- Fixed body of a cycloidal robot reducer; 3,000 a year.
- Datum: motor-side end of the pin row, z = 0, positive toward the output.
- Forty loose pins, 8 mm diameter, evenly spaced on a 76 mm radius, z = 0 to 22. Disc lobes orbit inside them, out to 75 mm radius.
- Two bearing outer rings, 165 mm diameter, 11.5 mm wide, backs at z = 0 and z = 22, facing each other. They must not creep.
- Lip seal, 184 mm diameter, 8 mm wide, from z = 43. A 180 mm collar turns at z = 51.5 to 54.
- Robot casting: 190 mm registers both sides, seat at z = −3, sixteen M8 bolts on a 206 mm circle, one 8 mm dowel midway between two. Grease-tight on the motor side with 2 mm cord; removable by jacking.
- Pins pass 2,450 N m momentarily; bearings pass 1,764 N m of tilt and 11,760 N of thrust.
- Outside diameter below 245 mm.

The pins need accurate, stiff seats, and the rest is a ring with a flange. I sand-cast it in ductile iron: a solid slug of this envelope would weigh about 20 kg, most of it chips.

The pin seats are drilled in solid metal so the drill cuts full circles. The 152.6 mm bore then opens them, leaving each seat 3.7 mm deep and the lobes 1.3 mm clear. Between seats 4.0 mm of iron remains. Jig-boring comes last, true to the ground bearing seats.

Those seats are 164.97 mm, 0.03 tight on the rings, which stop against the pin ring's two end faces. The seal's bore leaves a 3 mm wall under the output register, the thinnest in the part.

A 222.5 mm flange, 17 mm thick, takes M8 heads on the given circle. It carries two M8 jacking threads. The motor-side O-ring groove is 1.5 mm deep, squeezing the cord by a quarter.

The part in CadQuery (millimetres):

```python
"""Pin housing. The brief's z = 0, the motor-side end of the pin row, is at z = 22 here."""

import math
import cadquery as cq

LEAD_IN, EDGE_BREAK = 0.5, 0.3  # chamfers on turned edges and jacking threads; on pin seats and plain holes
PLANET_TEETH = 68
TIMING = 38 * 360 / PLANET_TEETH  # where the motor-side disc is thrown to as drawn, in degrees; the pin row is turned to suit
PINS, PIN_RADIUS, PIN_D = 40, 76, 8
PIN_PHASE = TIMING / PINS
MAIN_OD = 165
MAIN_W = 15
ECCENTRIC_W = 11
HOUSING_SEAT_D = MAIN_OD - 0.03  # N7, tight on the outer rings
SPACER_T = 2
SEAL_OD = 184
CORD_GROOVE_W = 2.7
CORD_GROOVE_DEPTH = 1.5
Z_LIP = 5  # the housing's motor end
Z_PACK = Z_LIP + SPACER_T + MAIN_W  # pins and discs begin
Z_MIDDLE = Z_PACK + ECCENTRIC_W
Z_PACK_END = Z_MIDDLE + ECCENTRIC_W
Z_SHOULDER = Z_PACK_END + MAIN_W
Z_SEAL = 65
Z_RIM = 76  # the housing's output end and the collar's face
FLANGE_D, SPIGOT_D = 222.5, 190
Z_FLANGE, FLANGE_T = 19, 17
PIN_RING_D = 152.6  # clears the lobes' tips
SEAL_STOP_D = 178  # the seal's shoulder, clear of the 168 mm shaft that the lip runs on
Z_HOUSING_CORD = 10
BOLT_RADIUS, BOLTS, BOLT_HOLE = 103, 16, 9
JACK_THREAD, JACK_ANGLES = 8, (33.75, 213.75)
FLANGE_DOWEL_D, FLANGE_DOWEL_ANGLE = 8, 11.25


def polar(radius, angle):
    return radius * math.cos(math.radians(angle)), radius * math.sin(math.radians(angle))


def spots(radius, angles, spread=(0,)):
    """Centres on a circle: a group at each angle, spread to both sides of it."""
    return [polar(radius, angle + aside) for angle in angles for aside in spread]


PIN_SPOTS = spots(PIN_RADIUS, [PIN_PHASE + k * 360 / PINS for k in range(PINS)])
BOLT_SPOTS = spots(BOLT_RADIUS, [k * 360 / BOLTS for k in range(BOLTS)])
JACK_SPOTS = spots(BOLT_RADIUS, JACK_ANGLES)
FLANGE_DOWEL_SPOTS = spots(BOLT_RADIUS, [FLANGE_DOWEL_ANGLE])


def half_section(*corners):
    """Half a turned section, from corners (diameter, z) or (diameter, z, chamfer)."""
    vertices = [cq.Vector(d / 2, z) for d, z, *_ in corners]
    points = []
    for i, (_, _, *edge) in enumerate(corners):
        corner = vertices[i]
        if edge:
            for neighbour in (vertices[i - 1], vertices[(i + 1) % len(vertices)]):
                points.append(corner + (neighbour - corner).normalized() * edge[0])
        else:
            points.append(corner)
    return cq.Workplane("XZ").polyline(points).close()


def turn(section):
    """Revolve a half section about the z axis."""
    return section.revolve(360, (0, 0, 0), (0, 1, 0))


def through_hole(d, length, edge=LEAD_IN):
    """A hole up from z = 0, with a lead-in at both ends."""
    mouth = d + 2 * edge
    return turn(half_section((0, 0), (mouth, 0), (d, edge), (d, length - edge), (mouth, length), (0, length)))


def at_spots(tool, points, z):
    """Copies of a tool at points on the level z."""
    return (
        cq.Workplane("XY", origin=(0, 0, z))
        .pushPoints(points)
        .eachpoint(lambda loc: tool.val().moved(loc), useLocalCoordinates=True)
    )


groove_d, z_front = SPIGOT_D - 2 * CORD_GROOVE_DEPTH, Z_FLANGE + FLANGE_T
housing = turn(half_section(
    (HOUSING_SEAT_D, Z_LIP, LEAD_IN), (SPIGOT_D, Z_LIP, LEAD_IN),
    (SPIGOT_D, Z_HOUSING_CORD), (groove_d, Z_HOUSING_CORD), (groove_d, Z_HOUSING_CORD + CORD_GROOVE_W), (SPIGOT_D, Z_HOUSING_CORD + CORD_GROOVE_W),
    (SPIGOT_D, Z_FLANGE), (FLANGE_D, Z_FLANGE, LEAD_IN), (FLANGE_D, z_front, LEAD_IN), (SPIGOT_D, z_front),
    (SPIGOT_D, Z_RIM, LEAD_IN), (SEAL_OD, Z_RIM, LEAD_IN), (SEAL_OD, Z_SEAL), (SEAL_STOP_D, Z_SEAL), (SEAL_STOP_D, Z_SHOULDER), (HOUSING_SEAT_D, Z_SHOULDER, LEAD_IN),
    (HOUSING_SEAT_D, Z_PACK_END), (PIN_RING_D, Z_PACK_END), (PIN_RING_D, Z_PACK), (HOUSING_SEAT_D, Z_PACK)))

pin_length = Z_PACK_END - Z_PACK
pin_seat = turn(half_section(
    (0, 0), (PIN_D + 2 * EDGE_BREAK, 0), (PIN_D, EDGE_BREAK), (PIN_D, pin_length), (0, pin_length)))

result = (
    housing
    .cut(at_spots(pin_seat, PIN_SPOTS, Z_PACK))  # pin seats
    .cut(at_spots(through_hole(BOLT_HOLE, FLANGE_T, EDGE_BREAK), BOLT_SPOTS, Z_FLANGE))
    .cut(at_spots(through_hole(JACK_THREAD, FLANGE_T), JACK_SPOTS, Z_FLANGE))
    .cut(at_spots(through_hole(FLANGE_DOWEL_D, FLANGE_T, EDGE_BREAK), FLANGE_DOWEL_SPOTS, Z_FLANGE))
)
```
